Glass doors on a steel cabinet turn on upright pins at their outer edges. This part holds one such pin at the end of a horizontal door rail.

Requirements, measured from the cabinet's side face:
- The rail is a 304 tube, 30 x 30 mm with 3 mm corner radii and a 2 mm wall. It stops 70 mm short of the side face; this part continues its outline and closes it.
- The pin is 8 mm thick, with its axis at 9 mm, midway in the rail's depth. It has a groove 5.5 mm wide and 6 mm in diameter at the rail's mid-height.
- The pin must slide out for service, and be held by its groove otherwise.
- The door pushes the pin sideways with 480 N, 8 mm above the rail.
- On lower rails a castor plate is welded underneath, from 27 to 97 mm.
- 1,200 a year, for both hands.

The tube's 2 mm wall would hold the pin only at two thin edges and offer no depth for a thread. A solid end solves both, so I saw 70 mm lengths from 30 mm square 304 bar with the tube's corner radius. It welds to the tube and polishes with it.

The pin's hole is 8.1 mm, a slip fit, and runs through the full 30 mm. That length takes the tilting moment of 480 N acting 8 mm above the block.

An M5 hole enters from the end face and meets the pin at mid-height. The pin's groove lies 6 mm in, so a 6 mm set screw reaches it and ends flush. Both holes lie on the block's centre planes, so one block turned round serves the other hand.

The model, in build123d:

```python
"""Pivot block. Closes a rail's end and holds a pivot pin, which is its origin."""

from build123d import *

W = 900
RAIL = 30
RAIL_R = 3
BLOCK_L = 70
PIVOT_X = 441
PIVOT_HOLE = 8.1
PIVOT_SCREW = 5

with BuildPart() as p:
    with BuildSketch(Plane.YZ.offset(W / 2 - PIVOT_X)):
        RectangleRounded(RAIL, RAIL, RAIL_R)
    extrude(amount=-BLOCK_L)
    Hole(PIVOT_HOLE / 2)
    with BuildSketch(Plane.YZ):
        Circle(PIVOT_SCREW / 2)
    extrude(amount=BLOCK_L, mode=Mode.SUBTRACT)

result = p.part
```
